A lid latch swings 18 degrees on a 6 mm pin when a finger lifts its paddle about 17 mm behind the pin, and something must return it under its catch every time. The finger should feel no more than 20 N in all, of which friction at the hook may take a third. The returning part sits round the pin in a gap 9.7 mm long. With the latch at rest it bears on the latch 2.8 mm behind and 7.5 mm below the pin's axis, and on the lid 9.4 mm behind and 7.0 mm below it; opening brings these two points together. The lid is warm and sometimes damp. We build 1,500 instruments a year, with one latch each.

A torsion spring round the pin fits the space and pushes exactly these two points apart. I wind it from 1.2 mm spring steel wire and give it a zinc flake coat against damp.

The mean coil diameter is 7.9 mm, so the inside is 6.7 mm and still runs free on the 6 mm pin when the coil tightens. About 5.5 turns at 1.4 mm pitch make a body 9 mm long, inside the 9.7 mm gap. Straight legs of 7 and 11 mm reach latch and lid.

The rate is 206,000 x 1.2⁴ / (64 x 7.9 x 5.55) = 152 N mm per radian. Wound 55 degrees short of its fitted angle, the spring gives 146 N mm at rest and 194 N mm with the latch open. At 17 mm that is 9 to 11 N, which leaves room for friction.

Bending stress in the open position is 32 x 194 / (π x 1.2³) = 1,140 MPa, acceptable for hard-drawn wire this thin.

The model, in FreeCAD:

```python
"""Latch spring, drawn as fitted with the latch at rest; free, it is wound 55 degrees less.

The pin's axis is z, and the latch's leg starts at z = 0. With the lid shut,
x points ahead and 50 degrees below level, y ahead and 40 degrees above it.
"""

import math

import FreeCAD as App
import Part
from FreeCAD import Vector


def sin(a): return math.sin(math.radians(a))


def cos(a): return math.cos(math.radians(a))


COIL_WIRE, COIL_R, COIL_TURNS, COIL_PITCH, COIL_LEGS = 1.2, 3.95, 5, 1.4, (7, 11)
COIL_IN, COIL_OUT = 50, -56.3  # the legs' headings: from upright, from level
COIL_ANGLE = 360 * COIL_TURNS + 90 + COIL_IN - COIL_OUT

coil = Part.makeHelix(COIL_PITCH, COIL_PITCH * COIL_ANGLE / 360, COIL_R)
heading = Vector(0, COIL_R, COIL_PITCH / (2 * math.pi))
profile = Part.Wire(Part.Circle(Vector(COIL_R, 0, 0), heading, COIL_WIRE / 2).toShape())
spring = Part.Wire(coil.Edges).makePipeShell([profile], True, True)

start, end = sorted(
    [f for f in spring.Faces if isinstance(f.Surface, Part.Plane)],
    key=lambda f: f.CenterOfMass.z,
)
legs = [
    start.extrude(Vector(0, -1, 0) * COIL_LEGS[0]),
    end.extrude(Vector(-sin(COIL_ANGLE), cos(COIL_ANGLE), 0) * COIL_LEGS[1]),
]

result = spring.fuse(legs)
Part.show(result)
```
